- Closes a greased gear case on a screed robot and carries the motor; 300 a year, wet sand outside.
- Datum: middle of the case; x along, y across, mm.
- Case rim: a slot shape 198.5 × 68 outside, with a hollow 49 wide; it can take threads. At the rear a tongue 88 wide runs on from it, level with the rim, into the column, whose front stands 8 behind the slot shape.
- Motor on top at x 21.75: 40 mm pilot, 3 high, 60 mm body; M5 threads at ±18.4 both ways.
- Gears of 46.5 mm diameter turn 4 below the lid, one of them on the motor's shaft.
- At x −21.75 a fixed 12 mm pin rises 8 past the rim. It carries an idle gear whose bush ends 0.5 below the lid.
- Peak torque 7 N m. With one disc jammed, the pin sees about 640 N, half of it here.

The motor's gear must mesh with its neighbours, so this lid is a locating part as well as a cover. I cut it from 8 mm 6061 by laser, then bore the two holes that matter on the mill: 40 mm for the motor's pilot, and 12.03 mm for the pin.

The pin places the lid on the case and gets a second support from it. Its end is chamfered by 1 mm, so its 320 N share over 12 × 7 mm is only 3.8 MPa. The flat underside also keeps the idle gear's bush from climbing.

The motor's M5 screws are countersunk from below, so no head stands into the gears' space. Six M4 screws reach the rim. The middle pair sits at x −5, where a driver clears the motor's body. Liquid gasket goes on the rim, round the pin and under the motor's face, to keep grease in and water out.

The outline follows the rim, so no ledge gathers mortar at the front and the ends. At the rear the case's tongue leaves a gutter 8 wide and 8 deep in front of the column, which must be washed out after work. Tumbling takes off the sharp edges.

The part in CadQuery (millimetres):

```python
"""Case lid, drawn where it stands in the machine: the middle of the case is at x 0, y 669, and its rim at z 120."""

import cadquery as cq

CLEAR = {3: 3.4, 4: 4.5, 5: 5.5, 6: 6.6, 8: 9}
LEAD_IN = 0.5


def grid(xs, ys):
    return [(x, y) for x in xs for y in ys]


MODULE = 1.5
GEAR_TEETH = 29
GEAR_D = MODULE * GEAR_TEETH
MOTOR_X, SPINDLE_X = GEAR_D / 2, 1.5 * GEAR_D  # the idle gear stands opposite the motor
GEAR_PIN = (12, 40)
TOOL_Y = 669
CASE_TOP = 120
CASE_W = 68
CASE_LID_T = 8
HOUSING_CIRCLE = 29.5
PLANETARY_PILOT, PLANETARY_HOLES = 40, grid((-18.4, 18.4), (-18.4, 18.4))
CASE_LID_SCREWS = grid((-SPINDLE_X, -5, SPINDLE_X), (-HOUSING_CIRCLE, HOUSING_CIRCLE))  # from the middle of the case


top = CASE_TOP + CASE_LID_T
pin_bore = GEAR_PIN[0] + 0.03

lid = (
    cq.Workplane("XY", origin=(0, TOOL_Y, CASE_TOP))
    .slot2D(2 * SPINDLE_X + CASE_W, CASE_W)
    .extrude(CASE_LID_T)
)
lid = (
    lid.faces(">Z")
    .workplane(origin=(0, TOOL_Y, top))
    .pushPoints([(MOTOR_X, 0)])
    .cskHole(PLANETARY_PILOT, PLANETARY_PILOT + 2 * LEAD_IN, 90)
    .pushPoints([(-MOTOR_X, 0)])
    .cskHole(pin_bore, pin_bore + 2 * LEAD_IN, 90)  # the idle gear's pin locates the lid
    .pushPoints(CASE_LID_SCREWS)
    .hole(CLEAR[4])
)
# Holes for ISO 10642 screws.
lid = (
    lid.faces("<Z")
    .workplane(origin=(MOTOR_X, TOOL_Y, CASE_TOP))
    .pushPoints(PLANETARY_HOLES)
    .cskHole(CLEAR[5], 2.24 * 5, 90)
)

result = lid
```
